The body of a 400 mm three-jaw hand chuck for a welding positioner, 300 a year, holds work up to 250 kg whose centre is 200 mm above the table. Heights are from the table's face. The table has a groove 168 to 240 mm across and 3 mm deep, and three M10 threads on a 220 mm circle. A scroll ring turns in the body: 266.1 mm bore, 382 mm outside, from 13.5 to 25.5 mm, its spiral up to 29.5 mm. Levers under it sweep outwards below 13.5 mm. A retaining ring, 284 mm across with six M5 holes on a 253 mm circle, holds it up at 13.3 mm. The jaws, 120° apart, are 24 mm wide with teeth down to 26 mm, and have tongues 31.4 mm wide from 33.05 to 37.95 mm. Their lowest step is at 52 mm. The scroll needs a 10 mm press-in oiler.

A hub, a deep ring-shaped recess and three raised guides would waste much of a solid disc, so the body is sand-cast in grey iron, which also slides well against steel jaws. It is cast face down. The face, the guides' sloping flanks and ends and the rim's edge stay as cast, and the rest is milled. Square to the face, the rim's edge and the guides' ends would tear the mould, so they have 2° of draft, narrowing upwards from the full 400 mm at the rim's lower end: 0.7 mm a side at the face and 0.9 mm at the guides' tops.

The hub, 239.88 mm across, drops into the table's groove with 0.12 mm of play. Above it a 266 mm journal carries the scroll. The recess is 384 mm across and leaves an 8 mm roof and a rim 8 mm thick at its lower end and 7.6 mm at the roof. The rim stops at 18 mm, clear above the levers.

Each guide rises to 43 mm, below the jaws' lowest step. Its 24.1 mm way widens to 32 mm between 33 and 38 mm, so 5 mm thick lips hold the tongues down. The work's 490 N m puts 4 × 490 / (3 × 0.22) = 3 kN on the worst M10 screw, whose seat lies 14 mm below the face.

The part in CadQuery (millimetres):

```python
"""Chuck body."""

from math import cos, radians, sin
import cadquery as cq

PITCH = {2.5: 0.45, 3: 0.5, 4: 0.7, 5: 0.8, 6: 1, 8: 1.25, 10: 1.5, 12: 1.75}  # ISO coarse threads
CLEAR = {3: 3.4, 4: 4.5, 5: 5.5, 6: 6.6, 8: 9, 10: 11}  # ISO 273 clearance holes


def polar(radius, angle):
    return radius * cos(radians(angle)), radius * sin(radians(angle))


def bolt_circle(diameter, count, start=0):
    return [polar(diameter / 2, start + 360 * k / count) for k in range(count)]


CHUCK_D = 400
CHUCK_BORE = 170
CHUCK_FACE = 38
CHUCK_RIM_Z = 18
CAST_DRAFT = 0.035  # 2 degrees, as a slope
CHUCK_SCREWS, CHUCK_COUNTERBORE = bolt_circle(220, 3), (20, 14)
JAW_ANGLES = (60, 180, 300)
GUIDE_TOP, GUIDE_W, GUIDE_FOOT, GUIDE_BLEND = 43, 62, 66, 2
REGISTER_D = 240
REGISTER_H = 3
HUB_LEAD_IN = 0.5
HUB_D = REGISTER_D - 0.12
JOURNAL_D = 266
RECESS_D = 384
RECESS_Z = 30
WAY_W = 24.1
WAY_FLOOR = 25.5
GROOVE_W = 32
GROOVE_FROM = 33
GROOVE_TO = 38
OILER_D = 10
OILER_AT = (150, 0)
SCROLL_Z = 13.5
SCROLL_PLAY = 0.2
RETAINER_SCREWS = bolt_circle(253, 6, 30)
RETAINER_TOP = SCROLL_Z - SCROLL_PLAY
TAP_SIZE, TAP_DEPTH = 5, 10


def level_plane(z):
    return cq.Workplane("XY", origin=(0, 0, z))


underside = [(HUB_D / 2 - HUB_LEAD_IN, -REGISTER_H), (HUB_D / 2, HUB_LEAD_IN - REGISTER_H), (HUB_D / 2, RETAINER_TOP), (JOURNAL_D / 2, RETAINER_TOP),
             (JOURNAL_D / 2, RECESS_Z), (RECESS_D / 2, RECESS_Z), (RECESS_D / 2, CHUCK_RIM_Z), (CHUCK_D / 2 + 2, CHUCK_RIM_Z), (CHUCK_D / 2 + 2, CHUCK_FACE)]  # the draft trims the rim

flank = [(GUIDE_FOOT / 2 + 2 * GUIDE_BLEND, CHUCK_FACE - 1), (GUIDE_FOOT / 2 + 2 * GUIDE_BLEND, CHUCK_FACE), (GUIDE_FOOT / 2, CHUCK_FACE), (GUIDE_W / 2, GUIDE_TOP)]
guide = (
    cq.Workplane("YZ")
    .polyline(flank + [(-y, z) for y, z in flank[::-1]])
    .close()
    .extrude(CHUCK_D / 2 + 1)
    .edges(cq.selectors.BoxSelector((1, -GUIDE_FOOT / 2 - 1, CHUCK_FACE - 0.5), (CHUCK_D / 2, GUIDE_FOOT / 2 + 1, CHUCK_FACE + 0.5)))
    .fillet(GUIDE_BLEND)
)

way = (
    level_plane(WAY_FLOOR)
    .box(CHUCK_D / 2 + 1, WAY_W, GUIDE_TOP - WAY_FLOOR, centered=(False, True, False))
    .union(level_plane(GROOVE_FROM).box(CHUCK_D / 2 + 1, GROOVE_W, GROOVE_TO - GROOVE_FROM, centered=(False, True, False)))
)

body = (
    cq.Workplane("XZ")
    .polyline([(0, -REGISTER_H)] + underside + [(0, CHUCK_FACE)])
    .close()
    .revolve(360, (0, 0, 0), (0, 1, 0))
)
for angle in JAW_ANGLES:
    body = body.union(guide.rotate((0, 0, 0), (0, 0, 1), angle))

# draft on the rim's edge and the guides' ends, CHUCK_D across at the rim's lower end
draft_radii = [CHUCK_D / 2 + CAST_DRAFT * (CHUCK_RIM_Z - z) for z in (-REGISTER_H, GUIDE_TOP)]
draft = cq.Solid.makeCone(*draft_radii, GUIDE_TOP + REGISTER_H, pnt=cq.Vector(0, 0, -REGISTER_H))
body = body.intersect(cq.Workplane(obj=draft))

body = body.cut(level_plane(-REGISTER_H).circle(CHUCK_BORE / 2).extrude(GUIDE_TOP + REGISTER_H))
for angle in JAW_ANGLES:
    body = body.cut(way.rotate((0, 0, 0), (0, 0, 1), angle))

body = (
    body.copyWorkplane(level_plane(CHUCK_FACE))
    .pushPoints(CHUCK_SCREWS)
    .cboreHole(CLEAR[10], *CHUCK_COUNTERBORE)
)
body = body.cut(level_plane(RECESS_Z).center(*OILER_AT).circle(OILER_D / 2).extrude(CHUCK_FACE - RECESS_Z))

for diameter, depth in [(TAP_SIZE, TAP_DEPTH), (TAP_SIZE - PITCH[TAP_SIZE], TAP_DEPTH + 2 * PITCH[TAP_SIZE])]:
    body = body.cut(level_plane(RETAINER_TOP).pushPoints(RETAINER_SCREWS).circle(diameter / 2).extrude(depth))

result = body
```
